- Sits between a robot's steel top ring and the acrylic light strip of its rim, and sets the height of the strip.
- Datum: 2 mm inside the middle of the strip's outer foot edge; x along it, y inward.
- A sheet cover, 1.9 thick, must slide in and out between ring and strip, as far as y 23. A 1 mm felt on the strip presses on it and should be squeezed by a quarter.
- The strip's foot reaches to y 41.
- M4 threads in the ring at x ±100 and ±235, y 31. Each screw is tightened on a sleeve, 7 outside and 4.5 inside, that passes through the strip and stands on this piece.
- Corner pieces of the rim begin at x ±260.
- 5 to 50 °C. 120 a year. It shows at the seam, so black.

The thickness follows from what must slide past: 1.9 mm of cover and 0.76 mm of squeezed felt make 2.66 mm. That is 12 gauge steel sheet, so the piece is cut flat by laser and needs no machining.

It must be metal, because the screws clamp through the sleeves onto it. A plastic strip would creep when warm and let the screws go slack. I take mild steel, since aluminium sheet isn't stocked in 2.66 mm. Black zinc plating colours it and adds only about 0.01 mm a face.

I make it 17 mm wide, from y 24 to 41, as far as the strip's foot reaches. A front edge at y 23 would leave the cover no gap, and the play in the holes would let the piece stand about 0.5 mm in its way. From y 24, about 0.5 mm stays free even then. At 519 mm long it stops half a millimetre short of each corner piece.

The holes are 5 mm. That gives an M4 screw some play, yet stays smaller than the 7 mm sleeve, which needs a ring of metal to stand on. One long strip with four holes also goes on faster than four loose washers, and can't fall into the body.

CAD program (build123d, mm):

```python
"""End shim."""

from build123d import *

SEAM = 0.5
FLOAT = 5  # for an M4 screw where folded and welded pieces meet
CUT = Mode.SUBTRACT
RIM_W = 345
RIM_LEG = 85
RIM_FOOT = 41
RIM_SCREW_IN = 31
END_RIM_SCREWS = (-235, -100, 100, 235)
SHIM, SHIM_W = 2.66, 17  # lifts the rim, so that the upper covers slide out from under it; begins 1 behind their edge


def oblong(x0, x1, y0, y1, r=0):
    return [(x0, y0, r), (x1, y0, r), (x1, y1, r), (x0, y1, r)]


def outline(points, plane=Plane.XY):
    """The sketch of a polygon; a third number rounds that corner."""
    if sum(a[0] * b[1] - b[0] * a[1] for a, b in zip(points, [*points[1:], points[0]])) < 0:
        points = points[::-1]
    with BuildSketch(plane) as sketch:
        Polygon(*[p[:2] for p in points], align=None)
        for x, y, r in (p for p in points if len(p) > 2 and p[2]):
            fillet(sketch.vertices().sort_by_distance((x, y, 0))[0], r)
    return sketch.sketch


def rounds(d, points, start, end, plane=Plane.XY, mode=Mode.ADD):
    """Cylinders at points of a plane, from start to end along its normal."""
    with Locations(*[plane.location * Pos(x, y, (start + end) / 2) for x, y in points]):
        Cylinder(d / 2, abs(end - start), mode=mode)


def holes(d, points, start, end, plane=Plane.XY):
    rounds(d, points, start, end, plane, CUT)


half = RIM_W
screws = END_RIM_SCREWS

with BuildPart() as part:
    extrude(outline(oblong(RIM_LEG + SEAM - half, half - RIM_LEG - SEAM, RIM_FOOT - SHIM_W, RIM_FOOT, 2)), -SHIM)
    holes(FLOAT, [(x, RIM_SCREW_IN) for x in screws], 0, -SHIM)

result = part.part
```
